The floor plate of a palletizing station, between frame and lift column. Datum: column axis; x across, y along.

- Frame below: 600 wide, y −710 to 670. Largest open field 440 x 455. M20 threads at x ±265, y −650, −330, −10, 310, 630, each ±20.
- Column foot on top: M12 screws pass into the frame at (±110, −205), (±110, 75).
- Belt drive at plate level: Ø89 round (0, 0), Ø34 round (0, −157), which slides −1 to +4 in y.
- Belt guard below: M5 at (±69, −140), (±69, 15).
- Cable duct above: M16 at x ±52, y −585, −427, −269.
- Posts at (±218, 635): M6 from below at y ±23, cable Ø12.
- Slim duct: M5 from below at (0, 200), (0, 470). Bracket: M5 at (±15, 558).
- Cable ways: Ø16 at (0, 160), Ø20 at (0, −611).
- Load: a person, 1 kN anywhere.
- 100 a year, indoors.

The plate has to carry a person, be clamped under the column and hold threads for what stands on it. I make it from 10 mm S235, laser-cut to 600 x 1,380 with 5 mm corners, then powder-coated.

In the largest open field, 1 kN bends 10 mm steel by about 0.12 mm. The same thickness gives an M16 thread five turns, so the ducts need no nuts underneath.

The belt drive reaches up into the plate's own thickness, so one window of 104 x 229 goes round both pulleys. It leaves 7.6 mm beside the belt and almost 2 mm beyond the small pulley at the end of its slide.

The large clearance holes and cable ways are cut with the outline. Threads and small screw holes are drilled in a jig. The posts' M6 holes are countersunk from below, because the plate lies flat on the frame there and a screw head would lift it.

CAD program (build123d, mm):

```python
"""Deck."""

from collections import namedtuple
from functools import cache
from build123d import *

PALLET_Y = -10
DECK_W = 600
DECK_Y0 = -710
DECK_Y1 = 670
DECK_T = 10
DECK_SCREW_X, DECK_SCREW_PITCH, DECK_SCREW_PAIR = 265, 320, 40
DECK_SCREW_YS = [PALLET_Y + k * DECK_SCREW_PITCH + e * DECK_SCREW_PAIR / 2 for k in range(-2, 3) for e in (-1, 1)]
POST_X = 218
POST_Y = 635
POST_SCREWS = 46
DUCT_SCREW_X = 52
DUCT_SCREW_YS = (-585, -427, -269)
SENSOR_WAY_Y = -611
SLIM_Y1 = 535
SLIM_SCREW_YS = (200, 470)
SLIM_WAY_Y = 160
BRACKET_T = 3
BELT_WINDOW = (104, -177, 52)  # width, from y, to y
GUARD_SCREW_X = 69
GUARD_SCREW_YS = (-140, 15)
FOOT_SCREWS = [(x, y) for x in (-110, 110) for y in (-205, 75)]
UP, DOWN = (0, 0, 1), (0, 0, -1)
PITCH = {2: 0.4, 3: 0.5, 4: 0.7, 5: 0.8, 6: 1, 8: 1.25, 10: 1.5, 12: 1.75, 16: 2, 20: 2.5}
CLEAR = {2: 2.4, 3: 3.4, 4: 4.5, 5: 5.5, 6: 6.6, 8: 9, 10: 11, 12: 13.5, 16: 17.5, 20: 22}
COUNTERBORE = {5: 10, 6: 11, 8: 15}
SUNK = 0.3  # a countersunk head lies this far under the face
Bore = namedtuple("Bore", "at along d depth kind through sink head pitch", defaults=("plain", True, 0, None, None))


def frame(origin, z=UP, x=None):
    return Location(Plane(origin=origin, x_dir=x, z_dir=z))


def tapped(at, along, m, depth, through=False, pitch=None):
    return Bore(at, along, m, depth, "tap", through, pitch=pitch or PITCH[m])


def clearance(at, along, m, depth, sunk=False, head=0):
    return Bore(at, along, CLEAR[m], depth, sink=2.24 * m + 2 * SUNK if sunk else 0, head=(COUNTERBORE[m], head) if head else None)


def chamfered(rows):
    """Rows of (diameter, z) or (diameter, z, chamfer) as plain corners."""
    corners = []
    for k, row in enumerate(rows):
        here = Vector(row[0] / 2, row[1])
        sides = [Vector(n[0] / 2, n[1]) - here for n in (rows[k - 1], rows[(k + 1) % len(rows)])]
        corners += [here + side.normalized() * row[2] for side in sides] if len(row) > 2 else [here]
    return [(2 * c.X, c.Y) for c in corners]


def half_section(rows):
    return Face(Wire.make_polygon([(d / 2, 0, z) for d, z in chamfered(rows)]))


def drill(bores, core=True):
    """Feature: holes. A blind thread is drilled three pitches deeper at its core size."""
    cutters = []
    for b in bores:
        mouth = [(b.head[0], -0.5), (b.head[0], b.head[1]), (b.d, b.head[1])] if b.head else [(b.sink + 1, -0.5), (b.d, (b.sink - b.d) / 2)] if b.sink else [(b.d, -0.5)]
        end = [(b.d, b.depth + 0.5 * b.through)]
        if b.kind == "tap" and not b.through and core:
            end += [(b.d - b.pitch, b.depth), (b.d - b.pitch, b.depth + 3 * b.pitch)]
        cutters.append(Solid.revolve(half_section([(0, -0.5), *mouth, *end, (0, end[-1][1])]), 360, Axis.Z).moved(frame(b.at, b.along)))
    add(cutters, mode=Mode.SUBTRACT)


def both(x):
    return (-x, x)


def post_screws(x):
    return [(x, POST_Y + y) for y in both(POST_SCREWS / 2)]


BRACKET_SCREWS = [(x, 23, BRACKET_T) for x in both(15)]


def deck_holes():
    """Laser-cut holes: (x, y, diameter)."""
    return [*((x, y, CLEAR[20]) for x in both(DECK_SCREW_X) for y in DECK_SCREW_YS), *((x, y, CLEAR[12]) for x, y in FOOT_SCREWS),
            *((x, POST_Y, 12) for x in both(POST_X)), (0, SLIM_WAY_Y, 16), (0, SENSOR_WAY_Y, 20)]


def deck_bores():
    top = lambda x, y: (x, y, DECK_T)
    return [*(tapped(top(x, y), DOWN, 16, DECK_T, True) for x in both(DUCT_SCREW_X) for y in DUCT_SCREW_YS),
            *(tapped(top(x, y), DOWN, 5, DECK_T, True) for x in both(GUARD_SCREW_X) for y in GUARD_SCREW_YS),
            *(tapped(top(x, SLIM_Y1 + y), DOWN, 5, DECK_T, True) for x, y, _ in BRACKET_SCREWS),
            *(clearance(top(0, y), DOWN, 5, DECK_T) for y in SLIM_SCREW_YS),
            *(clearance((*p, 0), UP, 6, DECK_T, sunk=True) for x in both(POST_X) for p in post_screws(x))]


@cache
def make_deck():
    width, y0, y1 = BELT_WINDOW
    with BuildPart() as deck:
        with BuildSketch():
            with Locations((0, (DECK_Y0 + DECK_Y1) / 2)):
                RectangleRounded(DECK_W, DECK_Y1 - DECK_Y0, 5)
            with Locations((0, (y0 + y1) / 2)):
                RectangleRounded(width, y1 - y0, 20, mode=Mode.SUBTRACT)
            for x, y, d in deck_holes():
                with Locations((x, y)):
                    Circle(d / 2, mode=Mode.SUBTRACT)
        extrude(amount=DECK_T)
        drill(deck_bores())
    return deck.part


result = make_deck()
```
